On the rising mast of a driverless forklift, an 8 mm electric cable turns over a wheel, its two runs hanging 128 mm apart and pulled with up to 80 N each. Design this wheel for a 10 mm shoulder screw with 20 mm between its side faces; a steel bar 72 mm above the axis runs across the top. The wheel turns at about 7 rpm during a lift, in dust and without regular greasing, and the cable must stay on when it goes slack. 150 a year are wanted.

Speed and load are both low. The two runs press with 160 N on a 10.1 × 19.8 mm bore, which is 0.8 MPa at 7 rpm. Acetal runs dry on steel under that, so the wheel needs neither bearing nor grease, and it is kind to the cable's sheath.

The tread is 119 mm in diameter, which puts the cable's middle on a radius of about 64 mm, eight cable diameters, and its runs the required distance apart. The groove is 10 mm wide, so the cable lies in it with 1 mm at each side.

The rim is 138 mm across. It stands higher than the cable and comes within 3 mm of the bar above, so a slack 8 mm cable can't climb out at the top. The bar is flat, though: more than 21° from the top its gap to the rim is over 8 mm, and a slack cable could slip over the rim there. So two steel guards, 3 mm thick and 20 mm wide, are asked of the bar's designer. Screwed to the bar once the cable is laid, they follow the rim 3 mm off it, from the bar down to the height of the axis on both sides, and leave no gap over 6 mm. They can't be much thicker: on one side the fixed mast passes 80 mm from the axis, 5 mm outside the guard. The bar must get them before the wheel is made: the model doesn't have them yet, and without them a slack cable can still come off. At 19.8 mm wide the wheel has 0.2 mm of side play on its screw. It is turned from rod and the bore reamed; a mould would not pay at this number. The bore is 10.1 mm: at 10 mm, the screw's own size, it would have no sure play, and acetal that is 30 °C colder closes it by 0.03 mm. That leaves 0.07 mm, and the wheel still runs freely.

CAD program (build123d, mm):

```python
"""Cable sheave."""

from build123d import *

SHEAVE_R = 64
SHEAVE_W = 20
SHEAVE_PIN = 10
SHEAVE_PLAY = 0.1  # on the diameter: the acetal runs dry, and closes in the cold
CARRIAGE_CABLE_D = 8
SHEAVE_TREAD, SHEAVE_RIM, SHEAVE_TRACK = 2 * SHEAVE_R - CARRIAGE_CABLE_D - 1, 2 * SHEAVE_R + CARRIAGE_CABLE_D + 2, CARRIAGE_CABLE_D + 2


def half_section(points):
    """In a sketch: a turned piece's half section from (diameter, z); a third number chamfers that corner."""
    corners, path = [Vector(p[0] / 2, p[1]) for p in points], []
    for k, (corner, point) in enumerate(zip(corners, points)):
        near = (corners[k - 1], corners[(k + 1) % len(corners)])
        path += [corner + (n - corner).normalized() * point[2] for n in near] if len(point) > 2 else [corner]
    Polygon(*path, align=None)


half, track = SHEAVE_W / 2 - 0.1, SHEAVE_TRACK / 2
with BuildPart() as sheave:
    with BuildSketch(Plane.XZ):
        side = [(SHEAVE_PIN + SHEAVE_PLAY, half, 0.5), (SHEAVE_RIM, half, 1), (SHEAVE_RIM, track), (SHEAVE_TREAD, track)]
        half_section([*side, *[(d, -z, *c) for d, z, *c in side[::-1]]])
    revolve(axis=Axis.Z)

result = sheave.part
```
